Beginners will fly our 99 g quadcopter into walls and door frames at 1 m/s, which is 0.05 J. This part keeps the obstacle off one propeller and must spring back.

Datum: rotor axis, u outward along the arm, v across, z = 0 at the frame's seam. The propeller has 54 mm radius and sweeps z = 9.7 to 16.6. Straight ahead lies 45 degrees from u. The pod's flat underside is at z = -5 with 1.9 mm holes at v = ±7.4 and at u = 7.5. Screws of 1.7 x 6 mm go up through the first two, through 1 mm of floor, into 4 mm bosses of the carrier behind, which holds motor and rotor. A 6 mm bearing tube hangs down on the axis, and a 9.3 mm motor tube at u = -10.

Stay within 89 mm of the axis. The owner removes the guard with a small screwdriver. 400,000 a year, cheap.

PP takes repeated bending without cracking, and it moulds in one piece with no slides.

Half a collar fits round the bearing tube and stops short of the motor tube. It is 1.6 mm thick, so the screws still bite 6 - 1.6 - 1 = 3.4 mm. A 1.7 mm peg in the third hole steadies the guard while they are driven. The screws also hold the carrier, so with the guard off the holes need screws again, but of 1.7 x 5 mm, which end level with the bosses at z = 0. A 6 mm screw would then reach z = 1, where the rotor's gear can rub on it. So eight 5 mm screws, the size that also holds the shells, are packed with each quadcopter, two for each guard. The manual says to fit them when a guard comes off, and to keep the 6 mm ones for putting it back.

Three spokes stay level under the blades to 47 mm radius, then climb at 68 degrees and pass about 9 mm outside the tips. Each is a 0.9 mm strip over a 1.1 mm rib. The section is 5.4 mm deep at the collar, 4.6 mm at the knee and 2.8 mm under the rim. A push along u meets the rim about 19 mm above the level part and bends that part alike from collar to knee, so the shallower knee is stressed most.

The rim begins at 66.5 mm, 12.5 mm outside the tips. Horns 2 mm wide carry it to 62.5 degrees each side, past the 45 degrees at which a wall ahead touches.

The ends are the weak place: a post there may push a spoke into the blade below 1 m/s, so it needs a test.

The part in CadQuery (millimetres):

```python
"""Guard."""

import math
import cadquery as cq

SEAM = 37  # height of the shells' seam above the floor
DRAFT = 0.6  # of bosses, ribs and bores
CLEAR_D = 1.9
LEAD_IN = 0.3
FLOOR_Z = -5
GUARD_SCREW_V = 7.4  # two screws clamp guard, floor and carrier together
GUARD_PEG_U, GUARD_PEG_D, GUARD_PEG_H = 7.5, 1.7, 2
RIM_R0, RIM_R1, RIM_ANGLE, RIM_END_ANGLE = 66.5, 71.6, 41.8, 44.5
HORN_W, HORN_ANGLE = 2, 62.5
MID_SPOKE_W, SPOKE_W, SPOKE_ANGLE, SPOKE_V, SPOKE_BLEND = 5, 4, 32.5, 8.8, 1.5
SLOT_ANGLES, SLOT_R, SLOT = (14, 31.5), 69.2, (5.6, 2)
BLOCK_W, BLOCK_R, BLOCK_RISE = 6.5, 73.5, 0.7
MARK_ANGLE, MARK_D = 39, 1.8
GUARD_T, GUARD_RIB, RIM_DEPTH = 0.9, 1.1, 2.4
ROOT_DEPTH, KNEE_DEPTH, NECK_DEPTH = 5.4, 4.6, 2.8  # of the spokes with their ribs, at the collar, at the knee and under the rim
GUARD_TOP, KNEE_R, CLIMB, NECK_R = 14, 15, 68, 2.5  # the spokes stay level under the blades and climb outside their tips
COLLAR_R0, COLLAR_R1, COLLAR_BACK, COLLAR_T = 4.8, 10.6, -3.2, 1.6


def tan(angle):
    return math.tan(math.radians(angle))


def turned(x, y, angle):
    c, s = math.cos(math.radians(angle)), math.sin(math.radians(angle))
    return x * c - y * s, x * s + y * c


def both_sides(half):
    """A whole plan from its right half."""
    return [*half, *((-x, y) for x, y in reversed(half))]


def peg(d, z0, z1, draft=DRAFT):
    """A round boss or core pin, d across at z0, that narrows towards z1."""
    cone = cq.Solid.makeCone(d / 2, d / 2 - (z1 - z0) * tan(draft), z1 - z0, cq.Vector(0, 0, z0))
    return cq.Workplane(obj=cone)


def rib(x0, x1, y0, y1, z0, z1, draft=DRAFT):
    """A block that narrows from z0 towards z1."""
    root = cq.Workplane("XY", origin=((x0 + x1) / 2, (y0 + y1) / 2, z0))
    return root.rect(x1 - x0, y1 - y0).extrude(z1 - z0, taper=draft)


CLIMB_L = (GUARD_TOP - FLOOR_Z - (KNEE_R + NECK_R) * (1 - math.cos(math.radians(CLIMB)))) / math.sin(math.radians(CLIMB))  # the straight between knee and neck
KNEE_START = RIM_R0 - 0.4 - (KNEE_R + NECK_R) * math.sin(math.radians(CLIMB)) - CLIMB_L * math.cos(math.radians(CLIMB))


def on_knee(slope, depth, beyond=0):
    """Radius and height of the point at a depth under the spokes' upper face, where this has that slope, and so far on along its tangent."""
    r, z = turned(beyond, -KNEE_R - depth, slope)
    return KNEE_START + r, FLOOR_Z + KNEE_R + z


def guard_dish(depth):
    """All that lies more than depth under the upper face of collar, spokes and rim."""
    start, neck, rim = on_knee(0, depth), on_knee(CLIMB, depth, CLIMB_L), (RIM_R0 - 0.4, GUARD_TOP - depth)
    return (
        cq.Workplane("XZ")
        .moveTo(*rim)
        .lineTo(BLOCK_R + 2, rim[1])
        .lineTo(BLOCK_R + 2, -SEAM)
        .lineTo(0, -SEAM)
        .lineTo(0, start[1])
        .lineTo(*start)
        .tangentArcPoint(on_knee(CLIMB, depth), relative=False)
        .lineTo(*neck)
        .tangentArcPoint(rim, relative=False)
        .close()
        .revolve(360, (0, 0, 0), (0, 1, 0))
        .rotate((0, 0, 0), (0, 0, 1), 180)
    )


def spoke_rib(v, angle):
    """The drafted rib under a spoke that starts at v beside the rotor axis."""
    start, way, across = cq.Vector(0, v, 0), cq.Vector(*turned(1, 0, angle)), cq.Vector(*turned(0, 1, angle))
    level, turn, last = KNEE_START - COLLAR_R1 + GUARD_RIB / 2, math.radians(CLIMB) * KNEE_R, CLIMB_L + 2.5
    stations = ([(0, -level * k / 8, KNEE_DEPTH + (ROOT_DEPTH - 0.1 - KNEE_DEPTH) * k / 8) for k in range(8, 0, -1)]
                + [(CLIMB * k / 5, 0, KNEE_DEPTH + (NECK_DEPTH - KNEE_DEPTH) * turn * k / 5 / (turn + last)) for k in range(5)]
                + [(CLIMB, last * k / 3, KNEE_DEPTH + (NECK_DEPTH - KNEE_DEPTH) * (turn + last * k / 3) / (turn + last)) for k in range(4)])
    sections = []
    for slope, beyond, depth in stations:
        r, z = on_knee(slope, 0, beyond)
        at = start + way * (math.sqrt(start.dot(way) ** 2 + r**2 - v**2) - start.dot(way)) + cq.Vector(0, 0, z)
        ahead, up = turned(1, 0, slope)
        plane = cq.Plane(origin=at, xDir=across, normal=way * ahead + cq.Vector(0, 0, up))
        outline = both_sides(((GUARD_RIB / 2, -depth), (GUARD_RIB / 2 + 0.08, -GUARD_T / 2 - 0.1)))
        sections.append(cq.Workplane(plane).polyline(outline).close().val())
    above = cq.Workplane("XY", origin=(0, 0, GUARD_TOP - GUARD_T / 2 - 0.1)).box(200, 200, 20, centered=(True, True, False))
    return cq.Workplane(obj=cq.Solid.makeLoft(sections)).cut(above)


def guard_collar():
    """Half a ring round the bearing tube, with a flange that takes the spokes' ribs."""
    inner = COLLAR_R1 - GUARD_RIB
    behind = cq.Workplane("XY", origin=(COLLAR_BACK - 20, 0, 0)).box(20, 40, 40, centered=(False, True, True))
    return (
        cq.Workplane("XZ", origin=(0, 0, FLOOR_Z))
        .polyline([(COLLAR_R0, 0), (COLLAR_R0, -COLLAR_T), (inner - 0.1, -COLLAR_T), (inner, -ROOT_DEPTH), (COLLAR_R1 - 0.1, -ROOT_DEPTH), (COLLAR_R1, 0)])
        .close()
        .revolve(360, (0, 0, 0), (0, 1, 0))
        .cut(behind)
    )


def rim_rib():
    """What stays deep of the rim: a rib along its inner edge, and the horns."""
    top = cq.Workplane("XY", origin=(0, 0, GUARD_TOP))
    between = (
        top.polyline([(0, 0), turned(150, 0, -RIM_END_ANGLE), (150, 0), turned(150, 0, RIM_END_ANGLE)])
        .close()
        .extrude(-RIM_DEPTH)
    )
    horns = top.circle(RIM_R0 + HORN_W + 1).circle(RIM_R0).extrude(-RIM_DEPTH).cut(between)
    return horns.union(top.circle(RIM_R0 + GUARD_RIB).circle(RIM_R0).extrude(-RIM_DEPTH))


def guard_plan(height):
    """Plan of spokes and rim, extruded."""
    plan = cq.Workplane("XY").rect(BLOCK_R, MID_SPOKE_W, centered=(False, True)).extrude(height)
    for side in (1, -1):
        plan = plan.union(
            cq.Workplane("XY")
            .rect(BLOCK_R, SPOKE_W, centered=(False, True))
            .extrude(height)
            .rotate((0, 0, 0), (0, 0, 1), side * SPOKE_ANGLE)
            .translate((0, side * SPOKE_V, 0))
        )
    plan = plan.intersect(cq.Workplane("XY").circle(RIM_R0 + 0.5).circle(COLLAR_R1 - GUARD_RIB / 2).extrude(height))
    outer, middle = RIM_R0 + HORN_W, RIM_R0 + HORN_W / 2
    rim = (
        cq.Workplane("XY")
        .moveTo(*turned(RIM_R0, 0, -HORN_ANGLE))
        .threePointArc((RIM_R0, 0), turned(RIM_R0, 0, HORN_ANGLE))
        .threePointArc(turned(middle, HORN_W / 2, HORN_ANGLE), turned(outer, 0, HORN_ANGLE))
        .threePointArc(turned(outer, 0, RIM_END_ANGLE + 5), turned(outer, 0, RIM_END_ANGLE))
        .lineTo(*turned(RIM_R1, 0, RIM_ANGLE))
        .threePointArc((RIM_R1, 0), turned(RIM_R1, 0, -RIM_ANGLE))
        .lineTo(*turned(outer, 0, -RIM_END_ANGLE))
        .threePointArc(turned(outer, 0, -RIM_END_ANGLE - 5), turned(outer, 0, -HORN_ANGLE))
        .threePointArc(turned(middle, -HORN_W / 2, -HORN_ANGLE), turned(RIM_R0, 0, -HORN_ANGLE))
        .close()
        .extrude(height)
    )

    def at_spoke(edge):
        p = edge.Center()
        return abs(math.hypot(p.x, p.y) - RIM_R0) < 0.01 and abs(p.y) < p.x * tan(RIM_END_ANGLE)

    plan = plan.union(rim).edges("|Z").filter(at_spoke).fillet(SPOKE_BLEND)
    slot = cq.Workplane("XY").moveTo(SLOT_R, 0).ellipse(SLOT[1] / 2, SLOT[0] / 2).extrude(height)
    for a in SLOT_ANGLES:
        for s in (1, -1):
            plan = plan.cut(slot.rotate((0, 0, 0), (0, 0, 1), s * a))
    return plan


def make_guard():
    relief = guard_dish(GUARD_T).cut(rim_rib())
    guard = (
        guard_plan(60)
        .translate((0, 0, -30))
        .intersect(guard_dish(0))
        .cut(relief)
        .union(guard_collar())
    )
    for side in (1, 0, -1):
        guard = guard.union(spoke_rib(side * SPOKE_V, side * SPOKE_ANGLE))
    guard = guard.union(rib(RIM_R0 - 0.3, BLOCK_R, -BLOCK_W / 2, BLOCK_W / 2, GUARD_TOP - GUARD_T - 0.2, GUARD_TOP + BLOCK_RISE, 2))
    guard = guard.union(peg(GUARD_PEG_D, FLOOR_Z, FLOOR_Z + GUARD_PEG_H - LEAD_IN).translate((GUARD_PEG_U, 0, 0)))
    guard = guard.union(peg(GUARD_PEG_D - 0.05, FLOOR_Z + GUARD_PEG_H - LEAD_IN, FLOOR_Z + GUARD_PEG_H, 40).translate((GUARD_PEG_U, 0, 0)))
    screws = (
        cq.Workplane("XY", origin=(0, 0, -30))
        .pushPoints([(0, GUARD_SCREW_V), (0, -GUARD_SCREW_V)])
        .circle(CLEAR_D / 2)
        .extrude(60)
    )
    marks = (
        cq.Workplane("XY", origin=(0, 0, GUARD_TOP))
        .pushPoints([turned(SLOT_R, 0, s * MARK_ANGLE) for s in (1, -1)])
        .circle(MARK_D / 2)
        .extrude(-0.3)
    )
    return guard.cut(screws).cut(marks)


result = make_guard()
```
